This plate carries a 380 g line-following robot; 2,000 a year. Datum: centreline, below the axle. Dimensions are mm forward, then mm off centre.

- Motor brackets, each side: M3 at 13.5 and 28.5 forward, 37.1 and 45.1 off. Their toes align with your edge, 54 off.
- Caster sockets, 12 diameter, pressed in: 160, 34.7.
- Controller spacers, M3: 106.0, 21.0 right; 57.7, 19.8 right; 100.9, 31.0 left; 72.9, 31.0 left.
- Sensor board, flat underneath, M3: 172.3, 25.6. Its 15.3 x 2.5 header rises at 159.7. Solder joints 1.1 high lie 0, 8.5 and 17 off, between 164.7 and 171.2.
- Battery pad, 18 x 34, centred 15 forward.

Wheels are 61 in diameter, inner faces 55 off, and may toe out, which brings their backs inward. Your underside is 7.5 above the floor. A hand may press 20 N anywhere between axle and casters. Keep within 255 long.

Every interface is a hole, an edge or a flat face, so a flat laser-cut sheet does the job without a tool. I use 3 mm cast acrylic. Over the 160 mm from axle to casters, 20 N in the middle bends the 71 mm waist about 3.6 mm. A 2 mm sheet would bend 12 mm and hit the floor.

Bracket holes are 3.2 mm to hold the axle's place; spacer and sensor holes are 3.4 mm. The caster holes are 11.92 mm, slightly tight on the sockets. A window clears the sensor's solder joints so that its board lies flat, and a 17.5 x 4.4 mm opening passes the header.

The flank runs at 54 mm for the bracket toes, leaving the tyre 1 mm there. Behind them it steps in to 51.5 mm, which gives a toed-out tyre 3.5 mm. The plate is 230 mm long. It also has spare holes and slots; the 2 mm strips beside the nose slots and two 2.2 mm teeth on the nose edge will chip first.

The model, in CadQuery:

```python
"""Chassis plate.

The axle lies above y = 0 and the nose points toward -y, so forward is -y and the robot's left is +x. z = 0 is the underside.
"""

import math

import cadquery as cq

WIDTH, LENGTH = 160, 230
TYRE_W = 25
WHEEL_X = WIDTH / 2 - TYRE_W  # inner face of a wheel
DRIVE_X = 40  # a motor's axis
M3_CLOSE = 3.2
M3_CLEAR = 3.4
PLATE_T = 3
TAIL_Y = 42
NOSE_Y = TAIL_Y - LENGTH
WAIST_X, FLANK_X = 35.5, 54
NOSE_EDGE = [(0, NOSE_Y), (4, -183.5), (9.3, -183.5), (9.3, -186.8), (10.4, NOSE_Y), (11.5, -186.8), (11.5, -184.5),
             (21.5, NOSE_Y), (33.5, NOSE_Y), (40, -170.5), (47, -170.5), (54.5, -152), (49.5, -150.3), (45, -137.8),
             (WAIST_X, -130), (WAIST_X, -97)]
WAIST_ARC = (40.5, -76.5)
RELIEF_X = WHEEL_X - 3.5  # room for the back of a tyre that toes out
TYRE_RELIEF = [(FLANK_X, -8), (RELIEF_X, -5), (RELIEF_X, 25), (FLANK_X, 28)]
TAIL_EDGE = [(52.5, -60.5), (FLANK_X, -44), *TYRE_RELIEF, (FLANK_X, 33.5), (46.5, TAIL_Y), (33, TAIL_Y), (27, 38), (12, 38),
             (5.5, 34), (0, TAIL_Y)]
WING_SLOT = [(35.3, -132.3), (43.2, -138.9), (47.8, -152.6), (51.2, -153.9), (46.9, -165.3), (44.6, -164.4),
             (47.9, -155.6), (45.7, -154.8), (40.8, -140.5), (33.6, -134.4)]
TAIL_SLOT = [(11.5, 30.3), (29, 30.3), (34.5, 34.3), (43, 34.3), (48, 28.7), (50.2, 30.7), (44.3, 37.3), (33.5, 37.3),
             (28, 33.3), (13, 33.3)]
CHEVRON = [(0, -135.3), (11.3, -122.3), (11, -119.3), (0, -130.5)]
TAIL_ARROW = [(0, 24.5), (10, 24.5), (0, 35)]
SENSOR_WINDOW = [(0, -171.8), (3.5, -171.8), (8, -170), (17.5, -170), (21.3, -167), (18, -163.8), (9, -163.8),
                 (3.5, -166), (0, -166)]
SIDE_SLOTS = [((35.5, -172), (31.5, -182.8), 2.4), ((17, -154), (23.5, -160), 3.2), ((8.8, 19.5), (15.8, 0.5), 3.2),
              ((32.8, 19.5), (38, 5), 3)]  # from, to, width
CROSS_SLOTS, CROSS_SLOT_W = [(-150.2, 16.5), (-107.8, 21)], 3.2  # y, length
SPARE_HOLES = [(24.8, -137.5, 3), (10.3, -137.5, 3), (7, -134.5, 3), (12.3, -160, 3), (8.3, -100.7, 3), (18, -13, 3),
               (18, -22, 4), (18, -31, 3), (12, -22, 3), (24, -22, 3)]  # x, y, diameter
PLUG_OPENING = (17.5, 4.4)
BOX_HALF = 9.4
MOUNT_X = 21
BRACKET_X = DRIVE_X - BOX_HALF
FOOT_SCREWS = [(x, y) for x in (6.5, 14.5) for y in (-7.5, 7.5)]
CASTER_X, CASTER_Y = 34.7, -160
CASTER_D = 12
CASTER_PRESS = 0.08
UNO_HOLES = [(13.97, 2.54), (15.24, 50.8), (66.04, 7.62), (66.04, 35.56)]
UNO_X = -35
UNO_Y = -108.5
SENSOR_SCREW_X, SENSOR_Y = 25.6, -172.3
SENSOR_HEADER_Y = 12.6


def mirrored(half):
    """A whole outline from its half on +x."""
    return half + [(-x, y) for x, y in reversed(half) if x]


def plate_holes():
    """Every round hole of the plate: x, y, diameter."""
    half = SPARE_HOLES + [(SENSOR_SCREW_X, SENSOR_Y, M3_CLEAR), (CASTER_X, CASTER_Y, CASTER_D - CASTER_PRESS)]
    half += [(BRACKET_X + x, y - MOUNT_X, M3_CLOSE) for x, y in FOOT_SCREWS]
    return [(s * x, y, d) for x, y, d in half for s in (1, -1)] + [(UNO_X + x, UNO_Y + y, M3_CLEAR) for x, y in UNO_HOLES]


plate = (
    cq.Workplane("XY")
    .polyline(NOSE_EDGE)
    .threePointArc(WAIST_ARC, TAIL_EDGE[0])
    .polyline(TAIL_EDGE[1:], includeCurrent=True)
    .mirrorY()
    .extrude(PLATE_T)
)

openings = cq.Workplane("XY")
for s in (1, -1):
    for slot in (WING_SLOT, TAIL_SLOT):
        openings = openings.polyline([(s * x, y) for x, y in slot]).close()
    for (x0, y0), (x1, y1), width in SIDE_SLOTS:
        length = math.hypot(x1 - x0, y1 - y0) + width
        angle = math.degrees(math.atan2(y1 - y0, s * (x1 - x0)))
        openings = openings.moveTo(s * (x0 + x1) / 2, (y0 + y1) / 2).slot2D(length, width, angle)
for half in (CHEVRON, TAIL_ARROW, SENSOR_WINDOW):
    openings = openings.polyline(mirrored(half)).close()
for y, length in CROSS_SLOTS:
    openings = openings.moveTo(0, y).slot2D(length, CROSS_SLOT_W)

plug_opening = (
    cq.Workplane("XY")
    .box(*PLUG_OPENING, PLATE_T, centered=(True, True, False))
    .edges("|Z")
    .fillet(0.5)
    .translate((0, SENSOR_Y + SENSOR_HEADER_Y, 0))
)

holes = cq.Workplane("XY")
for x, y, d in plate_holes():
    holes = holes.moveTo(x, y).circle(d / 2)

result = plate.cut(openings.extrude(PLATE_T)).cut(plug_opening).cut(holes.extrude(PLATE_T))
```
